In a 12 V linear actuator, this nut turns the rotation of a greased Tr10 x 2 steel screw into the travel of a hollow rod, 900 N moving and 2,300 N at rest, with 0.9 N m trying to turn it. Take the rod's foot as z = 0, with the rod above: the rod has an M15 x 1 thread 23 mm deep, which starts at a fixed angle, and, when screwed tight, two M3 set screws at 180°, z = 4 and 11, that reach in to 6.2 mm radius; the aluminium tube around has a bore of 11.6 mm radius and two keys at 135° and 225°, 5 mm wide, that reach in to 9.5 mm. A spring leaf 5.6 mm wide, 16 mm long and 0.1 mm thick lies below z = 0 on the plane x = 8, with two 1.6 mm holes at z = -2.2, y = ±1.4, and hard stops must be met at z = -16 and z = 21; 50,000 a year, -20 to 60 °C.

Acetal slides well on greased steel and on the aluminium keys, so one moulding can be nut, guide and spring carrier.

The drive thread is 27 mm long, about 13 working turns of 28 mm² each; 2,300 N gives 6.3 MPa. It is chased on the lathe after moulding. The M15 x 1 thread outside is formed between two slides, which also shape the set screws' pockets and the flat for the leaf.

A 3 mm flange takes the rod's foot. Two jaws straddle the keys. Together with the flange they guide over 9 mm, and each carries 900 / (2 x 10.5) = 43 N. Their slots are 5.45 mm wide at the mouth and narrow slightly with the draft.

The pockets are 3.05 mm across, so the set screws act as shear pins and the rod cannot unscrew. The nut's M15 x 1 thread must start at a fixed angle too, matched to the rod's, so that the pockets lie under the set screws when the rod is tight. Two 1.5 mm pegs pass through the leaf and are heat-staked. The body ends at z = -16 and 21 to meet the stops.

The model, in build123d:

```python
"""Drive nut. z = 0 is the face that bears on the rod. Two jaws ride on the tube's keys; the cam spring lies on a flat bed."""

from math import radians, tan
from build123d import *

CLOSED = 155
OVERRUN = 2
MOULD_DRAFT = 0.6
Z_LUG_HOLE = 7
EAR_ANGLES = (225, 135)
FACE_GAP = 0.7
Z_GEARS = 16.2
WHEEL_2_W = 2.6
OUTPUT_W = 3.6
Z_OUTPUT = Z_GEARS + WHEEL_2_W + FACE_GAP
THRUST = (8, 16, 5)
WEB_H = 4.2
LOCKNUT_H = 3.8
Z_LOCKNUT = Z_OUTPUT + OUTPUT_W + 0.1
Z_WEB = Z_LOCKNUT + LOCKNUT_H + THRUST[2]
Z_COLLAR = Z_WEB + WEB_H + THRUST[2]
TUBE_R = 13
TUBE_WALL = 1.4
KEY_W = 5
KEY_R = 9.5
ROD_L = 107.5
ROD_TIP = 7.5
ROD_THREAD = 15
SET_D, SET_L, SET_R, SET_Z = 3, 3, 6.2, (4, 11)  # M3 x 3; they work as shear pins, and are run in lightly with threadlocker
Z_ROD = Z_LUG_HOLE + CLOSED + ROD_TIP - ROD_L
LEAD = 2
THREAD_ANGLE = 30
NUT_BORE, NUT_MAJOR, NUT_FLAT, NUT_MOUTH, NUT_CHAMFER = 8, 10.5, 0.85, 10.7, 0.9
NUT_UP, NUT_DOWN, NUT_THREAD, FLANGE_H, JAW_W, JAW_H = 21, 16, 27, 3, 10.2, 9
COLLAR_H = Z_ROD - NUT_DOWN - OVERRUN - Z_COLLAR
Z_THREAD = Z_COLLAR + COLLAR_H + 2
BED_X = 8
CAM_T = 0.1
CAM_W = 5.6
CAM_PEGS = [(2.2, 1.4), (2.2, -1.4)]
PEG_D = 1.5
PEG_HEAD = (2.6, 0.7)
LOW = (Align.CENTER, Align.CENTER, Align.MIN)
CUT, O, DOWN = Mode.SUBTRACT, [(0, 0)], Rot(180, 0, 0)
BED = Pos(BED_X, 0) * Rot(0, 90, 0)


def rounds(places, d, z0, z1, draft=0, mode=Mode.ADD):
    """Bosses or holes along z: d across at z0, narrowing toward z1 by the draft."""
    r = [d / 2, d / 2 - abs(z1 - z0) * tan(radians(draft))][:: 1 if z1 > z0 else -1]
    with Locations(*[(x, y, min(z0, z1)) for x, y in places]):
        if draft:
            Cone(*r, abs(z1 - z0), align=LOW, mode=mode)
        else:
            Cylinder(d / 2, abs(z1 - z0), align=LOW, mode=mode)


def oblong(x, length, width):
    """A rectangle whose middle lies at x."""
    with BuildSketch() as outline, Locations((x, 0)):
        Rectangle(length, width)
    return outline.sketch


def hanging(outline, z0, z1, draft):
    """An outline at z0, drawn down to z1 with draft."""
    return Pos(0, 0, z0) * DOWN * extrude(outline, z0 - z1, taper=draft, mode=Mode.PRIVATE)


def radial(angle, r, z):
    """A place at radius r whose own z points outward."""
    return Rot(0, 0, angle) * Pos(r, 0, z) * Rot(0, 90, 0)


def cut_thread(floor, mouth, flat, z0, z1):
    """Cuts a right-hand trapezoidal groove from the radius mouth to the radius floor, turn by turn from z0, where it lies on +y."""
    wide = flat / 2 + abs(mouth - floor) * tan(radians(THREAD_ANGLE / 2))
    with BuildPart(mode=Mode.PRIVATE) as turn:
        with BuildSketch(Plane.XZ):
            Polygon((floor, -flat / 2), (mouth, -wide), (mouth, wide), (floor, flat / 2), align=None)
        sweep(path=Helix(LEAD, LEAD, floor, mode=Mode.PRIVATE), is_frenet=True)
    for k in range(int((z1 - z0) / LEAD) + 1):
        add(Pos(0, 0, z0 + k * LEAD) * Rot(0, 0, 90) * turn.part, mode=CUT)


def pegs(places, z, thickness, staked):
    """Pegs that rise from z through a sheet: as moulded, or with their heads."""
    top = z + thickness
    if staked:
        rounds(places, PEG_D, z, top)
        rounds(places, PEG_HEAD[0], top, top + PEG_HEAD[1])
    else:
        rounds(places, PEG_D, z, top + PEG_HEAD[1] * (PEG_HEAD[0] / PEG_D) ** 2)


threaded = True
staked = True

floor = NUT_UP - NUT_THREAD
with BuildPart(mode=Mode.PRIVATE) as studs:
    pegs(CAM_PEGS, 0, CAM_T, staked)
with BuildPart() as nut:
    rounds(O, 2 * (TUBE_R - TUBE_WALL - 0.2), 0, -JAW_H, MOULD_DRAFT)
    with BuildSketch(mode=Mode.PRIVATE) as jaws, Locations(*[Rot(0, 0, a) for a in EAR_ANGLES]):
        Rectangle(TUBE_R, JAW_W, align=(Align.MIN, Align.CENTER))
    with BuildPart(mode=Mode.INTERSECT):
        add(hanging(jaws.sketch, 0, -JAW_H, MOULD_DRAFT))
        rounds(O, 2 * TUBE_R, -FLANGE_H, 0)
    for r, height in ((KEY_R - 0.3, JAW_H), (NUT_MOUTH / 2, JAW_H - FLANGE_H)):
        with BuildSketch(Plane.XY.offset(-JAW_H)), Locations(*[Rot(0, 0, a) * Pos(r, 0) for a in EAR_ANGLES]):
            Rectangle(TUBE_R, KEY_W + 0.45, align=(Align.MIN, Align.CENTER))
        extrude(amount=height, taper=MOULD_DRAFT, mode=CUT)
    rounds(O, ROD_THREAD, 0, NUT_UP)
    rounds(O, ROD_THREAD, 0, -NUT_DOWN, MOULD_DRAFT)
    add(hanging(oblong(BED_X - 1, 4, CAM_W + 1), 0, -NUT_DOWN, MOULD_DRAFT))
    with Locations((BED_X, 0)):
        Box(TUBE_R, 2 * TUBE_R, 2 * NUT_UP, align=(Align.MIN, Align.CENTER, Align.MAX), mode=CUT)
    add(BED * studs.part)
    with Locations(*[radial(180, SET_R, z) for z in SET_Z]):
        Cylinder(SET_D / 2 + 0.025, SET_L, align=LOW, mode=CUT)
    rounds(O, NUT_MOUTH + 0.2, -NUT_DOWN, floor, MOULD_DRAFT, CUT)
    rounds(O, NUT_MOUTH, NUT_UP, NUT_UP - NUT_CHAMFER, 60, CUT)
    if threaded:
        rounds(O, NUT_BORE, floor, NUT_UP, mode=CUT)
        cut_thread(NUT_MAJOR / 2, NUT_BORE / 2 - 0.2, NUT_FLAT, Z_THREAD + 3.5 * LEAD - Z_ROD, NUT_UP + 2)
    else:
        rounds(O, NUT_BORE - 0.1, NUT_UP, floor, MOULD_DRAFT, CUT)

result = nut.part
```
